After the wires are in a motor's stator slot, something has to close it toward the rotor and insulate them from the tooth tips. Radii are from the motor's axis. The bore is at 25.5 mm and the rotor's surface at 25.0. The slot's mouth is 1.8 mm wide and opens at 26.4 mm into a slot 3.3 mm wide there, which widens outward with 15° between its flanks. A liner 0.25 mm thick covers the flanks from 26.4 mm outward and is 106 mm long in a 100 mm stack. The winding runs from a 600 V link, at class F temperatures, and is impregnated with resin afterwards. There are 24 slots in a motor, so 120,000 a year.

A flat strip would close the mouth but leave a short path round its edges from wire to tooth. I make the closure a U whose legs run down inside the liner to 30 mm radius. They lap it by 2.5 mm, so the way from a wire to bare iron is over 3.5 mm.

The back is rounded to about 1.6 mm and rests on the corners of the mouth. Its crown lies at 26.1 mm, more than 1 mm clear of the rotor.

It is a class F laminate of polyester (PET) and aramid, 0.25 mm thick, cut on a steel-rule die and formed hot round a bar. Film this thin leaves the slot to the copper. The length is 106 mm, like the liner, so both stand 3 mm out at each end and keep the wires off the stack's edges. Resin then bonds it in.

CAD program (build123d, mm):

```python
"""Slot wedge. Its back lies on the tooth tips; the way from the wires to the iron leads 3.6 along the liner."""

from math import cos, radians, sin, tan
from build123d import *

SLOTS = 24
TOOTH = 3.6
SLOT_PITCH = 360 / SLOTS
LINER_T, LINER_L = 0.25, 106  # liners and wedges stand out of the stack, to keep the wires off its faces
WEDGE_T, WEDGE_CENTRE, WEDGE_END = 0.25, 27.7, 30  # a U that caps the wires; its legs lap the liner's by 2.5, on the inside
WEDGE_R = WEDGE_CENTRE * sin(radians(SLOT_PITCH / 2)) - TOOTH / 2 - LINER_T


def polar(r, angle):
    return r * cos(radians(angle)), r * sin(radians(angle))


def slot_half_width(x, inset=0):
    return x * tan(radians(SLOT_PITCH / 2)) - (TOOTH / 2 + inset) / cos(radians(SLOT_PITCH / 2))


def wedge_section(inset, end):
    """The top of a lined slot, from the wedge's round back to x = end, so far inside the wedge's outside."""
    r, width = WEDGE_R - inset, slot_half_width(end, LINER_T + inset)
    x, y = polar(r, 90 + SLOT_PITCH / 2)
    with BuildSketch() as section:
        with BuildLine():
            Polyline((WEDGE_CENTRE + x, y), (end, width), (end, -width), (WEDGE_CENTRE + x, -y))
            ThreePointArc((WEDGE_CENTRE + x, -y), (WEDGE_CENTRE - r, 0), (WEDGE_CENTRE + x, y))
        make_face()
    return section.sketch


with BuildPart() as wedge:
    extrude(wedge_section(0, WEDGE_END), amount=LINER_L / 2, both=True)
    extrude(wedge_section(WEDGE_T, WEDGE_END + 1), amount=LINER_L / 2, both=True, mode=Mode.SUBTRACT)

result = wedge.part
```
